This piece carries a telescopic gripper on a vertical guide. Datum: its top face, x from the gripper's centreline, y from the mast's centreline.

- Guide plate, steel, stands on top at x -130 to -120, y 8 to 68; rigid joint.
- Ball nut, axis at x -111, y -38: 36 mm body passes upward, 58 mm flange below, four M6 on a 47 mm circle at 45°.
- Telescope's base, 60 mm wide, on top: M5 from above at x ±22, y -60 and 50.
- Cable tray below: M4 from above at x 37, y -60 and -10.
- Steel cable lug on top at x -96 to -91, y -75 to -60.
- Guide rail's face at x -142, y 28 to 48, and its lower end stop's at x -138, y 25 to 51: keep clear.
- Guide carriages on the back of the guide plate, y 16 to 60, from the top face upward: keep clear.
- Telescope's nut bracket slides past at x 46, down to 8 mm below the top face: keep clear.
- Worst load: 100 N down at x 0, with 40 N m about the x axis; the gripper is 630 mm from the guide and should droop little.

60 a year.

Droop decides the thickness. The 40 N m twists the plate between the guide plate and the first telescope screws, about 98 mm apart. In 10 mm steel, 149 mm wide, that is about 0.001 rad, or 0.6 mm at the gripper. An 8 mm plate would double it. Stress is no issue: about 9 MPa in torsion, where the telescope's skimmed seat leaves 9.5 mm.

Steel also lets the guide plate and cable lug be welded on. The outline is laser-cut, 179 x 149 mm (185 mm long with the swell at the nut). From y 0 to 74 its edge is cut back to x -130, flush with the back of the guide plate. A ledge for a weld there would lie right under the lower carriage, which ends level with the top face, and the bead would foul it. So the guide plate is welded along its front and both ends only. A 4 mm fillet along the 60 mm front is enough by itself: 24 MPa from the 40 N m and 7 MPa from the 100 N.

The nut sits close to the mast, so the edge swells there into a 60 mm round. It leaves about 12 mm of metal beside the nut's bore, where the straight edge would leave 6 mm, without bringing the whole edge nearer the rail. Outside the M6 threads there are 4.5 mm. The nut's bore is 36.5 mm. Telescope and nut screw into tapped holes, and the tray's screws pass through 4.5 mm ones. All holes are drilled after welding, which puts nut and telescope in their right places, but doesn't square them to the guide. A seat that the weld has tilted by 0.1° about the x axis moves the gripper by 1.1 mm, more than the plate's twist does. So the seats of telescope and nut are also skimmed after welding, by 0.5 mm, square to the back of the guide plate and to its long edges; the back alone doesn't govern that tilt. Over the 149 mm of the telescope's seat, 0.5 mm cleans up a tilt of 0.19°; a weldment that is further out is straightened first. The skim adds about 3% to the plate's twist. It also sets the telescope 0.5 mm lower and the nut 0.5 mm higher, which the zero of the vertical drive takes up. The guide plate can also turn about 0.23° either way on the carriages, as its holes are 5.5 mm for M5 screws, and that is 2.5 mm at the gripper. So the telescope must be set square to the rail before those screws are tightened.

CAD program (FreeCAD, mm):

```python
"""Arm."""

import math
import FreeCAD as App
import Part
from FreeCAD import Vector

TUBE = 40
SEAT_T = 6
FRAME_X = 675
INNER_X = FRAME_X - TUBE / 2
SEAT_X = INNER_X - SEAT_T
GUIDE_20 = (20, 17.5, 30, 44, 78, 36, 32, 5, 5, 60)
SCREW_X = 600
BLOCK_REACH = SEAT_X - SCREW_X  # from the seats on the mast to the ball nut's axis
BALL_NUT = (36, 51, 58, 10, 44, 47)  # body, length, flange, its thickness, flats, bolt circle
MAST_X = -160
MAST_Y = -690
MAST_SPREAD = 38
ARM_T = 10
SKIM = 0.5  # off the seats of telescope and nut, after welding
ARM_Y = (-765, -616)
STAGE_W = 60
STAGE_SCREWS_Y, STAGE_SCREW_X = (-750, -640), 22
Z = Vector(0, 0, 1)
BOTH = (1, -1)
CLEAR = {3: 3.4, 4: 4.5, 5: 5.5, 6: 6.6, 8: 9}  # ISO 273 clearance holes


def block(xs, ys, zs):
    """A box between two x, two y and two z."""
    return Part.makeBox(xs[1] - xs[0], ys[1] - ys[0], zs[1] - zs[0], Vector(xs[0], ys[0], zs[0]))


def pins(points, d, length, way=Z):
    """Round bosses that stand on the points."""
    return [Part.makeCylinder(d / 2, length, Vector(*p), way) for p in points]


def holes(points, d, depth, face=Z):
    """Holes from points on a face that looks toward `face`."""
    return pins(points, d, depth, face * -1)


def square(along, across=None, z=0, at=(0, 0)):
    """The four points of a rectangular hole pattern."""
    return [(at[0] + i * along / 2, at[1] + j * (across or along) / 2, z) for i in BOTH for j in BOTH]


BALL_NUT_HOLES = BALL_NUT[5] / math.sqrt(2)
HEIGHT_SCREW_AT = (MAST_X + BLOCK_REACH, MAST_Y - MAST_SPREAD)
TRAY_HOLES = [(STAGE_W / 2 + 7, y) for y in (-750, -700)]

nut = (HEIGHT_SCREW_AT[0], HEIGHT_SCREW_AT[1] - MAST_Y)
arm = block((MAST_X + GUIDE_20[2] - 5, STAGE_W / 2 + 14), [y - MAST_Y for y in ARM_Y], (-ARM_T, 0))
arm = arm.cut(block((MAST_X, MAST_X + GUIDE_20[2]), (0, ARM_Y[1] - MAST_Y), (-ARM_T, 0)))  # flush with the guide plate's back, clear of the carriage
arm = arm.makeFillet(2, [e for e in arm.Edges if e.BoundBox.ZLength > ARM_T / 2])
arm = arm.fuse(pins([(*nut, -ARM_T)], BALL_NUT[2] + 2, ARM_T)).removeSplitter()
arm = arm.cut(block((-STAGE_W / 2 - 2, STAGE_W / 2 + 14), [y - MAST_Y for y in ARM_Y], (-SKIM, 0)))  # the telescope's seat
arm = arm.cut(holes([(*nut, -ARM_T)], BALL_NUT[2] + 6, SKIM, Z * -1))  # the nut's seat
arm = arm.cut(holes([(*nut, 0)], BALL_NUT[0] + 0.5, ARM_T))
arm = arm.cut(holes(square(BALL_NUT_HOLES, at=nut), 6, ARM_T))
arm = arm.cut(holes([(s * STAGE_SCREW_X, y - MAST_Y, 0) for s in BOTH for y in STAGE_SCREWS_Y], 5, ARM_T))
arm = arm.cut(holes([(x, y - MAST_Y, 0) for x, y in TRAY_HOLES], CLEAR[4], ARM_T))

result = arm.removeSplitter()
Part.show(result)
```
